At each arm's end a toy quadcopter has a pod with a geared rotor drive. This part closes it from above. Datum: rotor axis, x outward, z = 0 at the lower shell's joint face.
- Lower shell: 3.2 mm holes, 0.8 mm deep, at x -15.8, y ±7; flat post at x 13.5.
- Screws: 1.4 x 6 mm, thread-forming, all from below. Two come up through the 3.2 mm holes into this part, their heads seated at z -3.1. Two more pass through it into the upper shell's bosses, and one, at x 13.5, into the guard's spigot.
- Upper shell: ends at x -30.1. Its bosses stand 1.1 mm above the lower shell's posts at x -35.1, y ±6.2.
- Motor: 7 mm across at x -9.75, top at z 12.9, in an 8.8 mm socket. It must not creep upward. Two 0.6 mm leads run inboard.
- Rotor tube: 5 mm across, passes through. A 1 mm web, and over it a band at z 8.3 to 10.3, 6 mm wide at the tube and 8.6 mm at the motor, join it to the motor's socket and pass through too.
- Drive frame: pushes up with up to 0.45 N at x 3.7 to 5.6, z 4.6.
- Guard: lies on z 5.6, with 2 mm pegs at x 0.6, y ±8.5 and a 2.8 mm spigot at x 13.5.
- Blades sweep above z 17.5.
- Needed: 400,000 a year.

The motor is the only tall thing to cover, so only a local hood rises over it, to z 15.7 under the blades. The hood covers the leads, but it is open toward the rotor, where the band passes, and leaves the front 2 mm of the motor's top bare. Under the guard the deck stays flat at 5.6 mm. ABS with 0.9 mm walls, moulded without slides: the core shuts on the cavity to open the drive's way and two windows in the hood.

A pin inside the hood ends 0.2 mm above the motor and stops it from creeping out. The deck's underside lies 0.1 mm over the drive frame's shoulder and takes its share of the lift.

Two bosses with short spigots drop into the lower shell's holes and locate the cover. A screw from below forms its thread in each and holds the cover down. Two ears, 1.1 mm thick, reach under the upper shell, whose screws clamp them. The guard's pegs get 2.2 mm holes in bosses, and its spigot a socket over the outer post. A raised channel leads the wires inboard.

CAD program (build123d, mm):

```python
"""Pod cover, about the rotor's axis. The arm's skin, COVER_JOINT and each u count from the craft's middle, REACH inboard of that axis; v runs across the arm."""

import math
from functools import cache
from build123d import *

ROTOR_PITCH = 160
REACH = ROTOR_PITCH / math.sqrt(2)
WALL, COVER_WALL = 0.9, 1.1  # the least that ABS fills
DRAFT = 1.5
LEAD_IN = 0.3
STATIONS = [
    (24.7, 24.7, 18.7, 18.7, 0.5, 18.6, 18.6),
    (31, 20.2, 25.8, 13.5, 0.5, 26.2, 13.8),
    (42, 16.4, 39, 9.4, 0.48, 39.3, 10.3),
    (53, 14.3, 51.5, 6.8, 0.48, 51.7, 8.5),
    (61, 12.9, 60, 5.4, 0.5, 60.1, 7.4),
    (69, 11.5, 68, 4.2, 0.53, 68.2, 6.8),
    (81, 9.4, 80.3, 2.8, 0.62, 80.4, 5.9),
    (91, 8.9, 91, 2.9, 0.68, 91, 5.7),
    (99, 11.2, 101, 5.6, 0.7, 100.2, 8.2),
    (106, 13.7, 107.2, 9, 0.7, 106.6, 11.4),
    (114, 14.7, 114, 10.8, 0.7, 114, 12.6),
    (121.4, 12.8, 119.6, 9.4, 0.7, 120.3, 10.9),
    (127.3, 7.4, 123.8, 5.4, 0.7, 125.1, 6.3),
    (129.5, 0, 125.3, 0, 0.7, 126.8, 0),
]
BELLY_FULLNESS = 0.7
FLANK_LEAN = 0.09  # the flanks' slope at the seam
DECK = 5.6  # top of the pods
CROWN_R = 24.5
BACK = [(CROWN_R + 0.7, 14.3), (45, 12.6), (62, 10.7), (83, 7.9), (96, 6.1), (104, DECK)]  # radius, height of the arms' upper facets
BELLY_BLEND = 14
BELLY, KEEL = 14, 8  # depth of the body and of the arms
BELLY_STEP = (55, 70)  # radii between which the belly rises to the arms
COVER_JOINT = 83  # where the upper shell meets a pod cover
JOINT_GAP = 0.1
SCREW_L = 6
PILOT_D = 1.1
CLEAR_D = 1.7
BOSS_D = 3.1
ARM_SCREW = (78, 6.2)  # u, v
NECK_SCREW = (97.3, 7)
TIP_SCREW, TIP_BOSS_D, TIP_SPIGOT_D = 13.5, 5.2, 2.8  # beyond the rotor, under the guard
NECK_SEAT = -3.1
EAR = 1.1  # thickness of what lies between a post and its boss
SPIGOT = 0.7
MODULE = 0.3
PINION_TEETH = 9
GEAR_TEETH = 56
MOTOR_X = -MODULE * (PINION_TEETH + GEAR_TEETH) / 2  # from the rotor
MOTOR_L = 20
FLOOR = WALL - KEEL  # inside of a pod; the motor and its frame stand here
TUBE_D = 5
SOCKET_D = 8.8
HOOD_X, HOOD_R, HOOD_TOP, HOOD_END, HOOD_DRAFT = -11.2, 6.2, 15.7, -7.6, 3.5
SPINE_R, SPINE_TOP = 3.2, 7.6
SHOE_R = 8.5
GUARD_PEG_X, PEG_D, PEG_PLAY = 0.6, 2, 0.2


def turned(profile):
    """A solid of revolution about Z through (radius, height) corners."""
    return Solid.revolve(Face(Wire.make_polygon([(r, 0, z) for r, z in profile])), 360, Axis.Z)


def slope(degrees):
    return math.tan(math.radians(degrees))


def boss(d, tip, root):
    """A drafted round boss, d across at its tip."""
    return turned([(0, tip), (d / 2, tip), (d / 2 + abs(root - tip) * slope(1), root), (0, root)])


def peg(d, tip, root):
    """A plain peg with a lead-in at its tip."""
    back = math.copysign(LEAD_IN, root - tip)
    return turned([(0, tip), (d / 2 - LEAD_IN, tip), (d / 2, tip + back), (d / 2, root), (0, root)])


def bore(d, mouth, end, lead=LEAD_IN):
    """The room of a plain hole with a lead-in at its mouth."""
    step = math.copysign(lead, end - mouth)
    return turned([(0, mouth), (d / 2 + lead, mouth), (d / 2, mouth + step), (d / 2, end), (0, end)])


def tapered(outline, wide, narrow, angle=DRAFT):
    """An outline drawn from one height to another, leaning in by angle."""
    face = outline.faces()[0].moved(Location((0, 0, wide)))
    face = face if face.normal_at().Z * (narrow - wide) > 0 else -face
    return Solid.extrude_taper(face, (0, 0, narrow - wide), angle) if angle else Solid.extrude(face, (0, 0, narrow - wide))


def oblong(length, width, radius=0, at=(0, 0)):
    with BuildSketch() as outline:
        with Locations(at):
            RectangleRounded(length, width, radius) if radius else Rectangle(length, width)
    return outline.sketch


def fin(length, width, tip, root, at=(0, 0), radius=0):
    """A drafted block or rib, length x width at its tip."""
    more = abs(tip - root) * slope(1)
    if radius:
        return Solid.make_loft([Pos(0, 0, z) * oblong(length + 2 * m, width + 2 * m, radius + m, at).wire() for z, m in ((root, more), (tip, 0))], ruled=True)
    block = Solid.make_wedge(length + 2 * more, abs(tip - root), width + 2 * more, more, more, length + more, width + more)
    return Pos(*at, root) * Rot(math.copysign(90, tip - root), 0, 0) * Pos(-length / 2 - more, 0, -width / 2 - more) * block


def teardrop(big, small, small_x=MOTOR_X):
    """The hull of a circle about the rotor and one about the motor."""
    nx = (big - small) / small_x
    ny = math.sqrt(1 - nx * nx)
    a, b = Vector(big * nx, big * ny), Vector(small_x + small * nx, small * ny)
    c, d = Vector(b.X, -b.Y), Vector(a.X, -a.Y)
    return Face(Wire([Edge.make_three_point_arc(d, (big, 0), a), Edge.make_line(a, b), Edge.make_three_point_arc(b, (small_x - small, 0), c), Edge.make_line(c, d)]))


def prism(corners, width, plane=Plane.XZ):
    """A polygon in a plane, drawn out to both sides."""
    face = Face(Wire.make_polygon([plane.from_local_coords((a, b, -width / 2)) for a, b in corners]))
    return Solid.extrude(face, plane.z_dir * width)


def pattern(shapes, places):
    return [place * shape for place in places for shape in shapes]


def both(u, v):
    return [Pos(u, v), Pos(u, -v)]


def between(rows, x):
    """The value at x on the straight lines through rows."""
    for (x0, y0), (x1, y1) in zip(rows, rows[1:]):
        if x <= x1:
            return y0 + (y1 - y0) * max(x - x0, 0) / (x1 - x0)
    return rows[-1][1]


def flank(station, side, inset, t):
    """A point of the flank's section at a station, from the seam (t = 0) to the crease (t = 1), inset from the outside."""
    seam = Vector(station[:2])
    crease, full = (Vector(station[2:4]), station[4]) if side > 0 else (Vector(station[5:]), BELLY_FULLNESS)
    height = between(BACK if side > 0 else list(zip(BELLY_STEP, (BELLY, KEEL))), crease.length)
    run, knee = (crease - seam).length, full * height
    inward, up = (2 * t * (1 - t) * a + t * t * b for a, b in ((FLANK_LEAN * knee, run), (knee, height)))
    way = Vector(*((1 - 2 * t) * a + t * b for a, b in ((FLANK_LEAN * knee, run), (knee, height)))).normalized()
    return seam + (crease - seam) / run * (inward + inset * way.Y) + Vector(0, 0, side * (up - inset * way.X))


def rail(half):
    """The line from one pod's tip, past the waist, to the next, through one point a station."""
    steps = [math.dist(a[:2], b[:2]) for a, b in zip(STATIONS, STATIONS[1:])]
    along = [sum(steps[:k]) for k in range(len(STATIONS))]
    points = half[::-1] + [Vector(p.Y, p.X, p.Z) for p in half[1:]]
    pace = (half[-1] - half[-2]).length / steps[-1]
    return Edge.make_spline(points, [Vector(0, pace), Vector(-pace, 0)], parameters=[along[-1] - s for s in along[::-1]] + [along[-1] + s for s in along[1:]], scale=False)


def lens(side, inset, arc):
    """A sector of the body of revolution that gives the arms' upper facets, or the belly."""
    rim, past = REACH + 25, -2 * side
    with BuildPart() as body:
        with BuildSketch(Plane.XZ.rotated((0, 0, -arc / 2))):
            with BuildLine():
                if side > 0:
                    back = [(r, z - inset) for r, z in BACK]
                    start, end = (0, back[0][1]), (rim, DECK - inset)
                    Line(start, back[0])
                    Spline(back, tangents=((1, -0.07), (1, 0)))
                    Line(back[-1], end)
                else:
                    start, end = (0, inset - BELLY), (rim, inset - KEEL)
                    FilletPolyline(start, (BELLY_STEP[0] - inset / 5, start[1]), (BELLY_STEP[1] - inset / 5, end[1]), end, radius=BELLY_BLEND)
                Polyline(end, (rim, past), (0, past), start)
            make_face()
        revolve(axis=Axis.Z, revolution_arc=arc)
    return body.part


@cache
def skin(side, inset=0, arc=90):
    """Half of one arm along X, from the middle to the pod's tip (of all four with arc 360). With an inset it is the room inside, which reaches 0.5 past the seam."""
    rows = [[flank(s, side, inset, t) for s in STATIONS] for t in (0, 0.3, 0.6, 0.9, 1.17)]
    rows[0] = [Vector(p.X, p.Y, -0.5 * side if inset else 0) for p in rows[0]]
    rails, turns = [rail(row) for row in rows], [Rot(0, 0, 90 * k) for k in range(4)]
    lid = rail([Vector(p.X, p.Y, 22 * side) for p in rows[-1]])
    quarter = [Shell.make_loft([Wire([edge]) for edge in rails]).face(), Face.make_surface_from_curves(rails[-1], lid)]
    faces = pattern(quarter, turns) + [Face(Wire(pattern([edge], turns))) for edge in (rails[0], lid)]
    return (Solid(Shell(faces)).fix() & lens(side, inset, arc)).solid()


def beyond_joint(way):
    """All that lies outboard (way 1) or inboard (-1) of the joint at a pod cover, with its gap and draft."""
    u = COVER_JOINT - way * JOINT_GAP / 2
    return prism([(u + way * 3 * slope(1), -3), (u - way * 20 * slope(1), 20), (u + way * 200, 20), (u + way * 200, -3)], 60 if way > 0 else 400)


def pod_skin(inset):
    """The upper skin of one pod, about its rotor."""
    return skin(1, inset).translate((-REACH, 0, 0)).split(Plane.YZ.offset(COVER_JOINT - REACH - 5)).solid()


def hood(inset):
    """The hood over the motor: round at the back, open toward the rotor."""
    r, end = HOOD_R - inset, HOOD_END + (0.05 if inset else 0)
    outline = Face(Wire([Edge.make_three_point_arc((HOOD_X, r), (HOOD_X - r, 0), (HOOD_X, -r)), *Wire.make_polygon([(HOOD_X, -r), (end, -r), (end, r), (HOOD_X, r)], close=False).edges()]))
    body = tapered(outline, DECK - 2.5, HOOD_TOP - inset, HOOD_DRAFT)
    top = body.faces().sort_by(Axis.Z)[-1].edges().sort_by(Axis.X)[:-1]
    return body.fillet(1.3 - inset, top)


def spine(inset):
    """The wire channel from the joint to the hood."""
    return Solid.make_cylinder(SPINE_R - inset, HOOD_X - 4 - (COVER_JOINT - REACH + 1.5), Plane((COVER_JOINT - REACH + 1.5, 0, SPINE_TOP - SPINE_R), z_dir=(1, 0, 0)))


def pod_windows():
    """What the core opens in a pod cover: the way for the motor frame, the hood's two windows and the notch for the wires."""
    way = tapered(teardrop(TUBE_D / 2 + 1.3, SOCKET_D / 2 + 0.6), 2, DECK + 1.5, 3)
    lights = [Pos(HOOD_X, 0) * Rot(0, 0, s * 128) * tapered(oblong(3, 3, 0, (HOOD_R - 1.2, 0)), 2, 12.2, 3) for s in (-1, 1)]
    notch = tapered(oblong(4, 7.4, 0, (COVER_JOINT - REACH + 0.5, 0)), -1, 5.2, 6)
    return [way, *lights, notch]


def pod_sockets():
    """The holes that take the guard's pegs and spigot."""
    r = (TIP_SPIGOT_D + PEG_PLAY / 2) / 2
    spigot = turned([(0, EAR), (r, EAR), (r + 0.08, DECK - 0.2), (r + 0.28, DECK), (0, DECK)])
    return [Pos(TIP_SCREW, 0) * spigot, *pattern([bore(PEG_D + PEG_PLAY, DECK, 2.6)], both(GUARD_PEG_X, SHOE_R))]


joint = Pos(-REACH, 0) * beyond_joint(-1)
neck, ears = both(NECK_SCREW[0] - REACH, NECK_SCREW[1]), both(ARM_SCREW[0] - REACH, ARM_SCREW[1])
with BuildPart() as cover:
    add(pod_skin(0))
    add([hood(0), spine(0)])
    add(Pos(TIP_SCREW, 0) * boss(TIP_BOSS_D, DECK, 0))
    add(joint, mode=Mode.SUBTRACT)
    # Inside: an end wall, bosses for the neck screws, sockets for the guard, and a pin over the motor
    fittings = [fin(10, 30, -1, 10, (COVER_JOINT - REACH + COVER_WALL + 0.1 - 5, 0)), Pos(TIP_SCREW, 0) * boss(TIP_BOSS_D - 0.1, -1, DECK)]
    fittings += pattern([boss(BOSS_D, -1, 8)], neck) + pattern([fin(1.2, 3, -1, 8)], both(NECK_SCREW[0] - REACH, NECK_SCREW[1] + 2.8))
    fittings += pattern([boss(PEG_D + PEG_PLAY + 2 * COVER_WALL, 2.6, 8)], both(GUARD_PEG_X, SHOE_R))
    add(pod_skin(WALL).fuse(hood(WALL), spine(WALL)).cut(*fittings), mode=Mode.SUBTRACT)
    add(Pos(MOTOR_X, 0) * boss(1.2, FLOOR + MOTOR_L + 0.2, HOOD_TOP - 0.5))
    add(pattern([peg(BOSS_D - 0.04, -SPIGOT, 0.5)], neck))
    # Two ears reach under the upper shell
    reach = COVER_JOINT - ARM_SCREW[0]
    add(pattern([tapered(oblong(reach + 2.3, 3.7, 0, ((reach + 2.3) / 2 - 1.75, 0)), 0, EAR, 0)], ears))
    add(pod_windows(), mode=Mode.SUBTRACT)
    add(pattern([bore(PILOT_D, -SPIGOT, NECK_SEAT + SCREW_L + 0.5)], neck), mode=Mode.SUBTRACT)
    add(pattern([bore(CLEAR_D, 0, EAR, 0.1)], [*ears, Pos(TIP_SCREW, 0)]), mode=Mode.SUBTRACT)
    add(pod_sockets(), mode=Mode.SUBTRACT)

result = cover.part
```
